The drone's tail is an inverted V with a flat top. This is the upper skin of the left slope.

Measure down the slope from the corner where it meets the top, and forward from the trailing edge, in mm. The skin fills the space between two plastic end pieces, from 70 to 832, and rests on their spigots, on ribs at 180, 490 and 770, and near its rear edge on two webs, 83 from the trailing edge. The section is symmetrical: chord 195 at the upper end and 354 at the lower, with the surface 13 and 23 above the middle plane at its highest. A matching lower skin joins it at the leading edge, where glass tape laps both inside. Two control surfaces hang behind, hinged 70 from the trailing edge, with noses of 10 radius.

Expect air loads near 1 kPa, and rain. Weight this far aft upsets the balance. 24 a year.

Weight this far aft upsets the balance, so I go as thin as I trust: 1.2 mm polycarbonate, formed over a tool and painted. At 24 a year a forming tool pays, and a laminated shell would cost much more labour.

The skin is half of the section, cut off at the middle plane, so it comes off the tool freely. It runs straight from one end section to the other, 762 mm long, with 0.1 mm left at each end piece for glue.

It stops 76 mm ahead of the trailing edge, 6 mm ahead of the hinge line. There it just covers the round noses of the control surfaces, and one straight cut serves both. It has no other openings, which keeps rain out from above.

The longest bay between ribs is 310 mm; whether the sheet stays quiet there has to be tested.

The part in build123d (millimetres):

```python
"""Left upper tail skin."""

import math
from functools import cache
from build123d import *

BOND = 0.1  # glue between two faces
SEAM = 0.15 / 2  # a half shell ends this far from its parting
EDGE_STEP = 0.4  # half the room inside a trailing edge
TRIM_R = 4  # corners of routed openings
FLAP_CHORD = 70
FLAP_BAY = 378
FLAP_GAP = 6
COVE = 6
BRACKET_REACH = 26
SERVO_HATCH, SERVO_SKIN_Z = ((-19, 63), (-84, -14), (-14, -11)), -13
BOOM_X = 1056
BOOM_Z = 497  # height of the tail boom's axis, where the slope's line ends
TAIL_TOP_X = 362
TAIL_TOP_Z = 1083
TAIL_TOP_CHORD, TAIL_ROOT_CHORD = 195, 370
TAIL_WALL = 1.2
TAIL_FOIL = (0.066, 0.3, 0.122)
SLOPE_LENGTH = math.hypot(BOOM_X - TAIL_TOP_X, TAIL_TOP_Z - BOOM_Z)
ELBOW = 70
SLOPE_END = ELBOW + 2 * FLAP_BAY + FLAP_GAP
TAIL_SERVOS = [(305, 2.2), (645, 4.3)]  # x, tilt to lie flush with the skin


def curve(points):
    return Edge.make_spline(points, parameters=list(range(len(points))), scale=False)


def skirted(edges, side, skirt):
    """The edges, closed by a skirt with draft that reaches past the parting."""
    a, b = edges[0] @ 0, edges[-1] @ 1
    flare = (a - b).normalized() * (skirt / 10)
    corners = [b, Vector((b - flare).X, (b - flare).Y, -side * skirt), Vector((a + flare).X, (a + flare).Y, -side * skirt), a]
    return Wire([*edges, *(Edge.make_line(p, q) for p, q in zip(corners, corners[1:]))])


def slab(x=(-4000, 4000), y=(-4000, 4000), z=(-4000, 4000)):
    x, y, z = sorted(x), sorted(y), sorted(z)
    return Solid.make_box(x[1] - x[0], y[1] - y[0], z[1] - z[0], Plane((x[0], y[0], z[0])))


def beyond_parting(side, **span):
    return slab(z=(side * SEAM, side * 1000), **span)


def foil(front, back, height, crest, slope, wall, out):
    """One side of an aerofoil as (y, z), out beyond the inner face of its skin. It ends in a straight wedge."""
    a, b, h = front + wall, back - wall, height - wall
    top, wedge = crest * (b - a), b - a - FLAP_CHORD

    def point(u):
        y = (b - a) * u * u
        if y < top:
            return a + y, h * math.copysign(1.5 * (y / top) ** 0.5 - 0.5 * (y / top) ** 1.5, u)
        if y > wedge:
            return a + y, EDGE_STEP + slope * (b - a - y)
        s = (y - top) / (wedge - top)
        return a + y, h + (EDGE_STEP + slope * FLAP_CHORD - h) * s * s * (3 - 2 * s) + slope * (wedge - top) * s * s * (1 - s)

    points = []
    for k in range(17):
        (y, z), (y0, z0), (y1, z1) = (point(k / 16 + d) for d in (0, -1e-4, 1e-4))
        run = math.hypot(y1 - y0, z1 - z0)
        points.append((y - out * (z1 - z0) / run, z + out * (y1 - y0) / run))
    return points


def ruled(first, last, share):
    return [(p[0] + (q[0] - p[0]) * share, p[1] + (q[1] - p[1]) * share) for p, q in zip(first, last)]


def tail_foil(x, side, out):
    height, crest, slope = TAIL_FOIL
    ends = (foil(-c, 0, height * c, crest, slope, TAIL_WALL, out) for c in (TAIL_TOP_CHORD, TAIL_ROOT_CHORD))
    return ruled(*ends, (x - ELBOW) / (SLOPE_LENGTH - ELBOW))


def foil_half(section, stations, side, out):
    """Half of a wing or tail through its sections; outside the skin it has a bevelled trailing edge."""
    wires = []
    for x in stations:
        line = [Vector(x, y, side * z) for y, z in section(x, side, out)]
        way, bevel = (line[-1] - line[-2]).normalized(), Vector(0, 1, -side).normalized()
        line[-1] += way * out * math.tan(math.radians(way.get_angle(bevel)) / 2)
        edges = [curve(line), Edge.make_line(line[-1], line[-1] + Vector(0, 1, -side) * (side * line[-1].Z + (1 if out else 5)))]
        wires.append(skirted(edges, side, 2 if out else 10))
    return Solid.make_loft(wires, len(wires) == 2)


@cache
def slope_half(side, out):
    return foil_half(tail_foil, (ELBOW - 15, SLOPE_END + 15), side, out)


def window(x, y, radius=TRIM_R):
    """A rectangle between two values of x and two of y."""
    with BuildSketch() as sketch:
        with Locations(((x[0] + x[1]) / 2, (y[0] + y[1]) / 2)):
            size = abs(x[1] - x[0]), abs(y[1] - y[0])
            RectangleRounded(*size, radius) if radius else Rectangle(*size)
    return sketch.face()


def around(middle, size):
    return middle - size / 2, middle + size / 2


def through(faces, reach=400):
    """Prisms along z that cut these openings."""
    return [Solid.extrude(face.translate((0, 0, -reach)), (0, 0, 2 * reach)) for face in faces]


def servo_bay(hinge, tilt):
    """On the rear spar ahead of a hinge, turned to lie flush with the lower skin."""
    return hinge * Pos(0, -BRACKET_REACH, 0) * Rot(tilt, 0, 0)


def servo_window(bay, hand, turn=0):
    x, y, _ = SERVO_HATCH
    middle = (bay * Pos(hand * sum(x) / 2, sum(y) / 2, SERVO_SKIN_Z)).position
    return Pos(middle.X, middle.Y) * Rot(0, 0, turn) * window(around(0, x[1] - x[0] + 1.5), around(0, y[1] - y[0] + 1.5))


def slope_openings():
    return [servo_window(servo_bay(Pos(x, -FLAP_CHORD, 0), tilt), 1) for x, tilt in TAIL_SERVOS]


@cache
def make_slope_skin(hand, side):
    with BuildPart() as skin:
        if hand < 0:
            mirror(make_slope_skin(1, side), about=Plane.YZ)
        else:
            add(slope_half(side, TAIL_WALL) & beyond_parting(side, x=(ELBOW + BOND, SLOPE_END - BOND), y=(-1000, -FLAP_CHORD - COVE)))
            add(slope_half(side, 0), mode=Mode.SUBTRACT)
            if side < 0:
                add(through(slope_openings()), mode=Mode.SUBTRACT)
    return skin.part


result = make_slope_skin(1, 1)
```
